A pipe cutter's wheel must come off on site without tools. This part carries the wheel and is what the user removes. Its datum is the wheel's middle plane.

- Needle bearing in the wheel: 6 mm bore, 9 mm wide.
- Fork cheeks: reamed 6.00 mm, inner faces at ±4.78 mm, outer faces at ±6.75 mm.
- It goes in from one side up to a stop, and comes out the same way under a light push on its far end.
- A 2.5 mm ball, backed by a spring 2.1 mm outside and 3.2 mm long as fitted, holds it. The ball stands 0.5 mm proud behind the far cheek and must never fall out.
- Nothing may reach beyond ±10.4 mm.
- Load 1,000 N across the axle, 50,000 pieces a year, damp surroundings.

Needles run straight on the shank, so its surface must be hard, while the tip has to stay soft enough to stake over the ball. Case-hardening steel 16MnCr5, hardened on the shank but not at the tip, gives both.

A stop at one end suits cold heading: a hexagon 6.4 mm across flats and 2.5 mm high. The whole piece is coppered, then the shank is ground bare to 5.99 mm, so nothing needs masking. A tip of the shank's 5.99 mm would be ground bare too, and would harden and couldn't be staked. So its last 4.5 mm is turned to 5.90 mm ahead of coppering. That starts 5.5 mm from the middle plane and keeps 1 mm of coppered metal on the wheel's side of the ball's hole, so the rim can be staked all round. With 0.02 mm of copper all round the tip is then 5.94 mm, which the grinding misses and the 6.00 mm holes let through. The far cheek still bears on 0.72 mm of full shank: 500 N there gives about 116 MPa, which its sintered stainless steel stands.

In bending, 500 N x 3.5 mm on a 6 mm shank gives about 83 MPa, which is low.

The cross hole is centred 7.8 mm from the middle plane, so the ball bears just behind the cheek's face at 6.75 mm. It is 2.6 mm wide for the ball and steps down to 2.3 mm for the spring; the step stops the ball when the cheek presses it in. The tip ends at 10 mm with a 0.3 mm chamfer to find the holes.

CAD program (CadQuery, mm):

```python
"""Wheel axle."""

import math
import cadquery as cq

HOLDER_W = 13.5
AXLE_HEX, AXLE_DIMPLE = 6.4, (1, 0.4)
AXLE_D, AXLE_PLAY, AXLE_LEAD, AXLE_HEAD, AXLE_TIP = 6, 0.01, 0.3, 2.5, -10
AXLE_SEAT = HOLDER_W / 2 + 0.05
TIP_D, TIP_L = 5.9, 4.5  # turned before coppering, so grinding the shank leaves the tip its copper
BALL_D, BALL_OUT, BALL_IN, BALL_Z, BALL_BORE, SPRING_BORE = 2.5, 0.5, 0.8, -7.8, 2.6, 2.3  # a sprung ball behind the far cheek keeps the axle in
BALL_X = AXLE_D / 2 + BALL_OUT - BALL_D / 2
BALL_SPRING = {"wire": 0.3, "outer": 2.1, "active_coils": 4, "free_length": 4, "fitted_length": 3.2}
BALL_STEP, BALL_FLOOR = BALL_X - BALL_IN - 0.5, BALL_X - 1 - BALL_SPRING["fitted_length"]
staked = True

end = AXLE_SEAT + AXLE_HEAD
axle = (
    cq.Workplane("XY", origin=(0, 0, AXLE_TIP))
    .circle(TIP_D / 2)
    .extrude(TIP_L)
    .faces(">Z")
    .workplane()
    .circle((AXLE_D - AXLE_PLAY) / 2)
    .extrude(AXLE_SEAT - AXLE_TIP - TIP_L)
    .faces("<Z")
    .edges()
    .chamfer(AXLE_LEAD)
)
head = (
    cq.Workplane("XY", origin=(0, 0, AXLE_SEAT))
    .polygon(6, AXLE_HEX / math.cos(math.pi / 6))
    .extrude(AXLE_HEAD)
)
dimple = (
    cq.Workplane("XZ", origin=(0, 0, end))
    .polyline([(0, 0), (AXLE_DIMPLE[0], 0), (0, -AXLE_DIMPLE[1])])
    .close()
    .revolve(360, (0, 0, 0), (0, 1, 0))
)

# the cross hole: its step stops the ball, and its rim is staked over it
r = BALL_BORE / 2
rim = [(BALL_X + 0.35, r), (BALL_X + 1.6, 0.42)] if staked else [(AXLE_D, r)]
cross_hole = (
    cq.Workplane("XY", origin=(0, 0, BALL_Z))
    .polyline([
        (BALL_FLOOR, 0),
        (BALL_FLOOR, SPRING_BORE / 2),
        (BALL_STEP, SPRING_BORE / 2),
        (BALL_STEP, r),
        *rim,
        (rim[-1][0], 0),
    ])
    .close()
    .revolve(360, (0, 0, 0), (1, 0, 0))
)

result = axle.union(head).cut(dimple).cut(cross_hole)
```
